- Purpose: a fixed axle on which a track's idler wheel turns, clamped to a sheet-metal leg by one M3 bolt.
- Datum: outer face of the leg, measured outward.
- Leg: a slot 3.2 mm wide and 7.6 mm long, in which the axle is moved to tension the track.
- Wheel: two ball bearings, 5 x 11 x 5 mm, with inner rings of 6.9 mm outside diameter. Their outermost faces lie at about 7.15 and 26.85 mm. The wheel needs 0.2 to 0.4 mm of end play in all.
- A washer of 6 mm diameter under the bolt's head closes the outer end.
- Bolt clamp: 0.95 to 1.5 kN.
- Load at 22.5 mm: 32 N of track pull along the slot, and 18 N of weight across it.
- Indoors, no maintenance. 6,000 a year.

The sleeve must stay square on a slotted leg while pull and weight, together 36.7 N, act 22.5 mm away, a moment of 826 N mm. That sets the foot. A full seat of 10 mm would begin to lift at about 1,250 N mm with 0.95 kN in the bolt; the slot brings that down to about 700 N mm, so one edge can lift at full stall, which needs a test.

It is turned from stainless 303, which machines freely and needs no plating on the bearing fit. The foot is 6 mm long. A shoulder of 6.6 mm follows, 1 mm long, which touches only the bearing's inner ring. The journal is 4.98 mm, a sliding fit in the 5 mm bearings, with a tapered lead at its end.

At 27 mm overall, the sleeve leaves 0.15 mm beyond each bearing, so the bolt clamps the sleeve and never the bearings. At the journal's root the load bends the tube at 36.7 x 15.5 / 10.1 = 56 MPa, and the clamp adds up to 131 MPa of compression.

The part in FreeCAD (millimetres):

```python
"""Axle sleeve."""

import FreeCAD as App
import Part
from FreeCAD import Vector

LEAD_IN = 0.3
SLEEVE_L = 27
SLEEVE_BORE = 3.2
JOURNAL_D = 4.98
JOURNAL_LEAD = (0.15, 0.5)
SPACER_D, SPACER_L, SHOULDER_D, SHOULDER_L = 10, 6, 6.6, 1  # the shoulder meets the inner ring only


def half_section(*corners):
    """A section for revolving, from (radius, z) corners."""
    points = [Vector(r, 0, z) for r, z in corners]
    return Part.Face(Part.makePolygon(points + points[:1]))


bore, r, spacer, shoulder, (lead, lead_l) = SLEEVE_BORE / 2, JOURNAL_D / 2, SPACER_D / 2, SHOULDER_D / 2, JOURNAL_LEAD
section = half_section((bore, 0), (spacer - LEAD_IN, 0), (spacer, LEAD_IN), (spacer, SPACER_L - LEAD_IN), (spacer - LEAD_IN, SPACER_L),
                       (shoulder, SPACER_L), (shoulder, SPACER_L + SHOULDER_L), (r, SPACER_L + SHOULDER_L), (r, SLEEVE_L - lead_l),
                       (r - lead, SLEEVE_L), (bore, SLEEVE_L))
sleeve = section.revolve(Vector(0, 0, 0), Vector(0, 0, 1), 360)

result = sleeve
Part.show(result)
```
